Inside a mains adapter, this piece is the backbone between a nylon inlet shroud and the nose that enters a device, and it houses three spring contacts. From the centre of the shroud's collar top, with z toward the nose, the collar is 23.5 × 15.5 mm, its corners rounded to 3 mm, below z −0.8 with a 23.1 × 15.1 pilot above; contacts 4.8 mm wide, on blade tails that rise from the collar, reach z 31.5 about pin axes at x ±7, y 2 and x 0, y −2, spanning in y 3.9 mm toward the middle up to z 21, where they end in a half-round of 2.4 mm radius, 3 mm outward up to z 12, and 1.5 mm either way above. Pins of 2 × 4 mm enter from the face at z 37, and soft PVC, packed at 12 MPa, will cover the piece with a grip 29.5 × 21.5 mm up to z 7, which narrows to a nose 22.9 × 15.6 mm from z 16, with 5.5 mm corners cut on the −y side, and must not reach the contacts. The cord levers with 3 N m, and 100,000 are needed a year.

Stiffness and a weld to nylon settle the material: PA6-GF30 V0, injection moulded. The three pockets are drawn from the rear with 0.5° of draft. They clear the contacts, so bending does not reach the springs. Their sides are arched, to bear the packing pressure mostly in compression; I estimate that they would fold near 20 MPa, which is to be tested.

The piece ends at z 35.5, 1.5 mm under the face, with windows that narrow to 2.5 × 5.0 mm. At the rear a skirt 2.4 mm deep fits over the pilot. It is 0.15 mm a side smaller than the collar, for an ultrasonic shear weld that shuts out the melt, and a 2 mm flange takes the horn.

At the nose's root the section modulus is about 300 mm³, so 3 N m gives 10 MPa. Flutes 4 mm wide replace thick lumps and give the PVC a hold.

CAD program (CadQuery, mm):

```python
"""Carrier."""

import math
import cadquery as cq

LENGTH = 62
DRAFT, SIDE_DRAFT = 0.5, 1  # both along the adapter's axis; the second is for the outside of the skirt and flange
NOSE_W, NOSE_T, NOSE_L = 22.9, 15.6, 21
SLOT_W, SLOT_L, SLOT_PITCH, SLOT_OFFSET = 2.7, 5.2, 14, 4
SLOT_DEPTH, SLOT_TAPER = 5, 1  # down to the pockets, which gives reinforced creepage
BLADE_T = 2
BLADE_OFFSET = 8
SHROUD_H = 21
COLLAR_W, COLLAR_T, COLLAR_R, COLLAR_H = 23.5, 15.5, 3, 4
WELD_BITE = 0.3  # a shear joint: the skirt is so much narrower than the collar, and melts its way down
TAIL_L, LAP = 10, 5
STRIP_T = 0.8
FOLD_R = 1.6
LEG_L = 9.5
LEG_STEP = 1
FOLD_H = 4
SADDLE_H = 2.5
LEAF_W = 3
LEAF_ROOT = 0.3
SKIN, SIDE_SKIN, FACE_SKIN = 1.1, 0.9, 1.5  # of the PVC, over the carrier
CARRIER_R, CARRIER_FRONT_R, CARRIER_STEP, CARRIER_CROWN = 2.3, 3, 3.4, 9
BASE_H, BASE_R, FLANGE_H = 13.5, 2, 2
SKIRT_T, SKIRT_H = 1.4, 2.4
FLUTE_W, FLUTE_FLOOR, FLUTE_X, FLUTE_R = 4, 4.2, 7, 0.6
ARCH = [(2.5, 1.1), (2.45, 1.6), (1.35, 2.7)]  # a quarter of a pocket: room for the leaf with its lip, and for the pin
POCKET_R, FOLD_PLAY, LEG_PLAY, LAP_PLAY = 0.6, 0.1, 0.2, 0.4
GRIP_TOP = LENGTH - NOSE_L
COLLAR_TOP = SHROUD_H + COLLAR_H
CARRIER_H = LENGTH - FACE_SKIN - COLLAR_TOP
POCKET_H = LENGTH - SLOT_DEPTH - COLLAR_TOP
LEG_EDGE = (BLADE_OFFSET + BLADE_T - SLOT_OFFSET) / 2  # from the pin's axis: the legs are flush with the blade's outer face
FOLD_TOP = LEG_L + FOLD_H
LEAN_Z = FOLD_TOP + SADDLE_H + LEAF_ROOT
POLES = [
    cq.Location((SLOT_PITCH / 2, SLOT_OFFSET / 2, 0)),
    cq.Location((-SLOT_PITCH / 2, SLOT_OFFSET / 2, 0)),
    cq.Location((0, -SLOT_OFFSET / 2, 0), (0, 0, 1), 180),
]


def both_sides(half):
    """The corners of a symmetric outline, from those of its +x half."""
    return half + [(-x, *rest) for x, *rest in reversed(half)]


def rounded_outline(corners, z, grow):
    """A wire at height z through counterclockwise corners (x, y, radius), offset outwards by grow."""
    arcs = []
    for last, corner, following in zip(corners[-1:] + corners[:-1], corners, corners[1:] + corners[:1]):
        point, radius = cq.Vector(corner[0], corner[1], 0), corner[2]
        up = cq.Vector(0, 0, 1)
        before = (point - cq.Vector(last[0], last[1], 0)).normalized().cross(up)
        after = (cq.Vector(following[0], following[1], 0) - point).normalized().cross(up)
        if before.cross(after).z < 0:  # a hollow corner
            radius = -radius
        middle = before + after
        centre = point - middle * (radius / (1 + before.dot(after)))
        arcs.append([centre + normal * (radius + grow) for normal in (before, middle.normalized(), after)])

    outline = cq.Workplane("XY", origin=(0, 0, z)).moveTo(arcs[0][2].x, arcs[0][2].y)
    for start, middle, end in arcs[1:] + arcs[:1]:
        outline = outline.lineTo(start.x, start.y).threePointArc((middle.x, middle.y), (end.x, end.y))
    return outline.close().val()


def drafted(corners, bottom, top, neutral, angle=DRAFT):
    """A rounded outline drawn up with draft; it has its sizes at the neutral height."""
    wires = [rounded_outline(corners, z, (neutral - z) * math.tan(math.radians(angle))) for z in (bottom, top)]
    return cq.Workplane(obj=cq.Solid.makeLoft(wires, True))


def collar_section(grow=0):
    x, y, radius = COLLAR_W / 2 + grow, COLLAR_T / 2 + grow, COLLAR_R + grow
    return both_sides([(x, -y, radius), (x, y, radius)])


def slots():
    """The three ways in for the pins of a C14 inlet."""
    return (
        cq.Workplane("XY", origin=(0, 0, LENGTH - COLLAR_TOP))
        .pushPoints([pole.toTuple()[0][:2] for pole in POLES])
        .rect(SLOT_W, SLOT_L)
        .extrude(-SLOT_DEPTH, taper=SLOT_TAPER)
    )


def pocket():
    """Room for one contact, which it guides but does not hold. Its sides are arched, to bear the PVC's melt in compression."""
    half, fold_top, lap_top = FOLD_R + STRIP_T, TAIL_L - LAP + LEAN_Z, TAIL_L + 2 * LEG_STEP
    arch = [*((x, -y, POCKET_R) for x, y in reversed(ARCH)), *((x, y, POCKET_R) for x, y in ARCH)]
    room = drafted(both_sides(arch), 0, POCKET_H, POCKET_H)
    fold_r = half + FOLD_PLAY
    fold = cq.Solid.makeCone(
        fold_r + fold_top * math.tan(math.radians(DRAFT)), fold_r, fold_top, pnt=cq.Vector(0, -LEAF_W / 2, 0)
    )
    lap_x = half + LEG_PLAY
    lap = both_sides([(lap_x, 0, POCKET_R), (lap_x, LEG_EDGE + LAP_PLAY, POCKET_R)])
    return (
        room.union(cq.Workplane(obj=fold), clean=False)
        .union(drafted(lap, 0, lap_top, lap_top), clean=False)
    )


def column(half, bottom, top):
    """A symmetric outline, drawn up with draft; it has its sizes where the nose leaves the grip."""
    return drafted(both_sides(half), bottom, top, GRIP_TOP - COLLAR_TOP)


def carrier_outside():
    """The adapter's backbone: a nose and a fluted base on a flange, whose skirt fits over the shroud's collar."""
    x, y, crown, flute = NOSE_W / 2 - SIDE_SKIN, NOSE_T / 2 - SKIN, CARRIER_CROWN / 2, FLUTE_W / 2
    base_x, base_y, inner, outer = COLLAR_W / 2, COLLAR_T / 2, FLUTE_X - flute, FLUTE_X + flute
    nose = column([(crown, -y, FLUTE_R), (crown, -CARRIER_STEP, FLUTE_R), (x, -CARRIER_STEP, CARRIER_FRONT_R), (x, y, CARRIER_R),
                   (flute, y, FLUTE_R), (flute, FLUTE_FLOOR, FLUTE_R)], BASE_H, CARRIER_H)
    base = column([(inner, -base_y, FLUTE_R), (inner, -FLUTE_FLOOR, FLUTE_R), (outer, -FLUTE_FLOOR, FLUTE_R), (outer, -base_y, FLUTE_R),
                   (base_x, -base_y, BASE_R), (base_x, base_y, COLLAR_R), (flute, base_y, FLUTE_R), (flute, FLUTE_FLOOR, FLUTE_R)], FLANGE_H, BASE_H)
    skirt = drafted(collar_section(SKIRT_T), -SKIRT_H, FLANGE_H, -SKIRT_H, SIDE_DRAFT)
    return skirt.union(base, clean=False).union(nose, clean=False)


def make_carrier():
    room = pocket().val()
    carrier = carrier_outside().cut(drafted(collar_section(-WELD_BITE / 2), -SKIRT_H, 0, 0), clean=False)
    for pole in POLES:
        carrier = carrier.cut(cq.Workplane(obj=room.moved(pole)), clean=False)
    return carrier.cut(slots(), clean=False)


result = make_carrier()
```
